- Job: carries one hip joint of a walking exoskeleton from the back plate round to the wearer's side, and slides to set the hip width.
- Datum: hip axis and the wearer's mid-plane, at the nominal width. The arm's centreline is 30 mm above the axis.
- Back: lies on a plate face 133 mm behind the axis, in a clamp channel 25.4 mm high, 10.4 mm deep and 44 mm long, centred 68 mm from the mid-plane.
- An M5 thumb screw comes from behind, 56 mm from the mid-plane. It must stop the arm 20 mm inward and 10 mm outward.
- Insert: an aluminium block 46 × 21.6 × 6.6 mm, glued into the arm's rear run flush with its end. The thumb screw enters its groove, bears on the 3.8 mm floor and presses the arm on the plate.
- Side: a tongue 21 × 6.6 mm, from 28 to 63 mm behind the axis, enters the arm. It has M5 threads at 36 and 56 mm, and its outer face is 193.5 mm from the mid-plane.
- Loads: 12.6 N m about the hip axis; separately, 50 N sideways, 313 mm ahead of the axis.
- Sweat and rain. 2,000 a year.

The arm must be hollow at one end for the tongue and slide at the other, so one rectangular tube does both: 25 × 10 mm with a 1.5 mm wall, in 6063-T6, anodised against sweat.

The side push is the hard case. It acts 451 mm ahead of the rear run and bends the tube its weak way: 50 × 451 / 277 mm³ = 81 MPa. The 12.6 N m twist the rear run with only 21 MPa.

The tube is bent on a mandrel, the easy way, at 70 mm to its centreline. The outer wall stretches 5/70, or 7%. That leaves 82 mm straight for the clamp at every setting, and 40 mm for the 35 mm tongue.

A slot 35 × 5.5 mm in the rear wall lets the thumb screw through. Its length less the 5 mm screw is the 30 mm of travel, so its ends are the stops. Two 5.5 mm holes, 8 and 28 mm from the front end, take the tongue's screws.

The model, in build123d:

```python
"""Side arm, as on the left. The origin is the inner end of its centreline: 38 mm from the mid-plane, 138 behind the hip axis and 30 above it. x runs outward, y backward, z up."""

from build123d import *

CLEARANCE = {3: 3.4, 4: 4.5, 5: 5.5}
BACK_Y = 133
ARM_H, ARM_W, ARM_WALL, ARM_CORNER = 25, 10, 1.5, 2
ARM_START = 38
ARM_BEND = 70
ARM_END = 28
WIDTH_RANGE = (-20, 10)  # each hip slides outward by this, from the nominal width
WIDTH_SCREW_X, WIDTH_SCREW = 56, (5, 16, 20, 4)  # DIN 653: thread, length, head. Through a slot in the arm's rear wall, it bears on the insert and presses the arm on the plate
HIP_X = 185
ARM_SCREWS = (36, 56)
ARM_X, ARM_Y = HIP_X + ARM_W / 2, BACK_Y + ARM_W / 2
ARM_SLOT_X, ARM_SLOT_L = WIDTH_SCREW_X - ARM_START - sum(WIDTH_RANGE) / 2, WIDTH_RANGE[1] - WIDTH_RANGE[0] + WIDTH_SCREW[0]
ARM_SECTION = (ARM_W, ARM_H)
ARM_HIP_HOLES = [(HIP_X - ARM_START, y - ARM_Y, 0) for y in ARM_SCREWS]


def arm_slot():
    """In the rear wall; its ends meet the thumb screw at the least and the greatest width."""
    with BuildSketch(Plane((ARM_SLOT_X, ARM_W / 2, 0), (1, 0, 0), (0, 1, 0))) as slot:
        SlotOverall(ARM_SLOT_L, CLEARANCE[WIDTH_SCREW[0]])
    return slot.sketch


with BuildPart() as arm:
    with BuildLine() as path:
        FilletPolyline((0, 0), (ARM_X - ARM_START, 0), (ARM_X - ARM_START, ARM_END - ARM_Y), radius=ARM_BEND)
    with BuildSketch(Plane.YZ):
        RectangleRounded(*ARM_SECTION, ARM_CORNER)
        RectangleRounded(ARM_W - 2 * ARM_WALL, ARM_H - 2 * ARM_WALL, ARM_CORNER - ARM_WALL, mode=Mode.SUBTRACT)
    sweep(path=path.line)
    extrude(arm_slot(), ARM_W / 2, both=True, mode=Mode.SUBTRACT)
    with Locations(*[Plane(at, z_dir=(-1, 0, 0)) for at in ARM_HIP_HOLES]):
        Hole(CLEARANCE[5] / 2, ARM_W + 1)

result = arm.part
```
